The rear end of a delivery drone's body is also its battery hatch: it comes off by hand, carries no wiring, presses two battery packs onto their sockets and lets cooling air out. At the seam the body is 126 mm wide and 145 mm high, with a lip that reaches 6 mm into the hatch, 1.9 mm under the skin. From the seam, the centre plane and the arms' height, the packs end 5 mm aft, and their pull loops reach 27 mm aft at x 16 to 30. A foam pad 24 x 96 x 5 mm, centred 32 below, goes between packs and hatch, squeezed by 1.5 mm. Captive M3 x 50 thumb screws enter the body by 4 mm at x ±52, 18 below; each has a 6 mm clip 8 mm from its tip, and a collar 6 mm across and 8 mm long under its knob. Two fixed 7 mm antennas cross the seam at x ±43, 87 below, and run 154 mm aft, rising 2.5°. Sun, spray and salt; 20 a year.

The shape is a closed, doubly curved cap with fittings inside, and only 20 are needed, so I sinter it in PA12 and paint it. The wall is 1.6 mm, which leaves 0.3 mm round the body's lip, and the skin closes 85 mm behind the seam.

The foam pad sits on an upright strip 24 mm wide and 1.6 mm thick, backed by a rib on the centre plane. Its face lies 8.5 mm behind the seam. Packs 5 mm behind the seam therefore squeeze the 5 mm foam to 3.5, and the pull loops pass beside the strip.

The thumb screws run in 11 mm bosses. The body narrows there, so the bosses come out through the skin and the knobs stand where fingers reach them. A pocket 11 mm long, open inward, gives each screw's clip room to travel and keeps the screw captive.

Open notches 8.5 mm wide let the hatch slide off along the antennas. Five slots, 36 x 4 mm, let the air out.

The model, in CadQuery:

```python
"""Tail. The battery hatch, which comes off by hand and carries no lead: its pad presses both packs onto their sockets, and its slots let the cooling air out.

Sizes run from the middle of the plane of the arms: y aft, with the seam at 155, and z up."""

import math
import cadquery as cq

CLEAR = {3: 3.4, 4: 4.5, 5: 5.5}
FUSELAGE = (
    (-299, 0, 14, 14, 14, 1.8, 2.1),
    (-280, 45, -25, 54, 14, 1.8, 2.1),
    (-260, 61, -40, 72, 14, 1.8, 2.1),
    (-230, 73, -55, 90, 15, 1.9, 2),
    (-200, 80, -65, 101, 15, 2, 2),
    (-165, 84, -71, 106, 14, 2.1, 2.1),
    (-120, 84, -76, 102, 11, 2.2, 2.1),
    (-70, 82, -87, 93, 4, 2.3, 2.4),
    (-20, 80, -100, 79, -6, 2.5, 2.7),
    (40, 78, -103, 62, -17, 2.6, 2.8),
    (100, 72, -102, 51, -21, 2.6, 2.8),
    (160, 62, -100, 44, -23, 2.5, 2.9),
    (200, 49, -91, 28, -26, 2.4, 2.8),  # the air slots are cut from here aft
    (220, 36, -78, 12, -28, 2.3, 2.8),
    (240, 0, -30, -30, -30, 2.3, 2.8),
)
WALL = 1.6
TAIL_SEAM = 155
SEAM_GAP = 0.2
TAIL_SCREW_X, TAIL_SCREW_Z, BOSS_D = 52, -18, 9
THUMB_L = 50
THUMB_THREAD = 4
THUMB_COLLAR = (6, 8)
THUMB_Y, CLIP_ROOM = TAIL_SEAM - THUMB_THREAD + THUMB_L, (7, 11)
OUTLET_ZS, OUTLET_L, OUTLET_W = (-12, -22, -32, -42, -52), 36, 4
WHIP_AT, WHIP_RISE, WHIP_D, WHIP_L = (43, 144, -88), 2.5, 7, 165  # rooted in the lower shell, so that the tail comes off without a lead
PACK = (65, 175, 58)
PACK_Y = -15


def sin(degrees):
    return math.sin(math.radians(degrees))


def cos(degrees):
    return math.cos(math.radians(degrees))


def zone(x=(-300, 300), y=(-400, 400), z=(-300, 300)):
    return cq.Workplane("XY", origin=(x[0], y[0], z[0])).box(x[1] - x[0], y[1] - y[0], z[1] - z[0], centered=False)


def peg(diameter, start, direction, length):
    return cq.Solid.makeCylinder(diameter / 2, length, cq.Vector(start), cq.Vector(direction))


def faired(knots, rows, t):
    """The row at t, on a smooth curve through the given rows."""
    k = min(max(sum(knot <= t for knot in knots) - 1, 0), len(knots) - 2)
    slopes = []
    for i in (k, k + 1):
        a, b = max(i - 1, 0), min(i + 1, len(knots) - 1)
        slopes.append([(v - u) / (knots[b] - knots[a]) for u, v in zip(rows[a], rows[b])])
    h = knots[k + 1] - knots[k]
    s = (t - knots[k]) / h
    return [(1 + 2 * s) * (1 - s) ** 2 * a + s * (1 - s) ** 2 * h * p + s * s * (3 - 2 * s) * b + s * s * (s - 1) * h * q for a, b, p, q in zip(rows[k], rows[k + 1], *slopes)]


def hull(rows, depth):
    """A smooth closed body lofted through rows along y, at a depth under its skin."""
    first, last = rows[0][0], rows[-1][0]
    knots = [math.acos(1 - 2 * (row[0] - first) / (last - first)) for row in rows]

    def skin(t, turn):
        _, half, low, high, widest, above, below = faired(knots, rows, t)
        across, up = math.sin(turn), -math.cos(turn)
        power, height = (above, high - widest) if up > 0 else (below, widest - low)
        radius = (abs(across) ** power + abs(up) ** power) ** (-1 / power)
        return cq.Vector(half * radius * across, first + (last - first) * (1 - math.cos(t)) / 2, widest + height * radius * up)

    def under(t, turn):
        normal = (skin(t + 0.01, turn) - skin(t - 0.01, turn)).cross(skin(t, turn + 0.01) - skin(t, turn - 0.01))
        return skin(t, turn) - normal.normalized() * depth

    sections, tip = [], 0.03
    for k in range(25):
        points = [under(tip + (math.pi - 2 * tip) * k / 24, math.pi * i / 10) for i in range(20)]
        station = sum(p.y for p in points) / 20
        points = [cq.Vector(p.x, station if k in (0, 24) else p.y, p.z) for p in points]
        edge = cq.Edge.makeSpline(points, periodic=True, parameters=list(range(21)))
        sections.append(cq.Wire.assembleEdges([edge]))
    return cq.Solid.makeLoft(sections)


def fuselage(depth):
    return cq.Workplane(obj=hull(FUSELAGE, depth))


PAD = (24, 5, 96)
PAD_SQUEEZE = 1.5
PAD_Y = PACK_Y + PACK[1] - PAD_SQUEEZE

part = fuselage(0).intersect(zone(y=(TAIL_SEAM + SEAM_GAP, 400))).cut(fuselage(WALL))

fittings = zone((-PAD[0] / 2, PAD[0] / 2), (PAD_Y + PAD[1], PAD_Y + PAD[1] + WALL)).union(
    zone((-WALL / 2, WALL / 2), (PAD_Y + PAD[1], PAD_Y + PAD[1] + 12))
)
part = part.union(fittings.intersect(fuselage(WALL / 2)))

# notches that slide along the antennas
for side in (1, -1):
    part = part.cut(peg(WHIP_D + 1.5, (side * WHIP_AT[0], *WHIP_AT[1:]), (0, cos(WHIP_RISE), sin(WHIP_RISE)), WHIP_L))

# bosses for the thumb screws; each screw's clip runs in a pocket that is open inward
for side in (-1, 1):
    start = cq.Vector(side * TAIL_SCREW_X, TAIL_SEAM + SEAM_GAP, TAIL_SCREW_Z)
    pocket = (
        cq.Workplane(cq.Plane(start, (-side, 0, 0), (0, 1, 0)))
        .center(BOSS_D / 2, 0)
        .slot2D(BOSS_D + CLIP_ROOM[0], CLIP_ROOM[0])
        .extrude(CLIP_ROOM[1])
    )
    part = (
        part.union(cq.Workplane(obj=peg(BOSS_D + 2, start, (0, 1, 0), THUMB_Y - start.y)))
        .cut(peg(CLEAR[3], start, (0, 1, 0), THUMB_L))
        .cut(peg(THUMB_COLLAR[0] + 1, (start.x, THUMB_Y, start.z), (0, 1, 0), THUMB_COLLAR[1]))
        .cut(pocket)
    )

outlets = (
    cq.Workplane("XZ", origin=(0, FUSELAGE[-3][0], 0))
    .pushPoints([(0, z) for z in OUTLET_ZS])
    .slot2D(OUTLET_L, OUTLET_W)
    .extrude(-50)
)

result = part.cut(outlets)
```
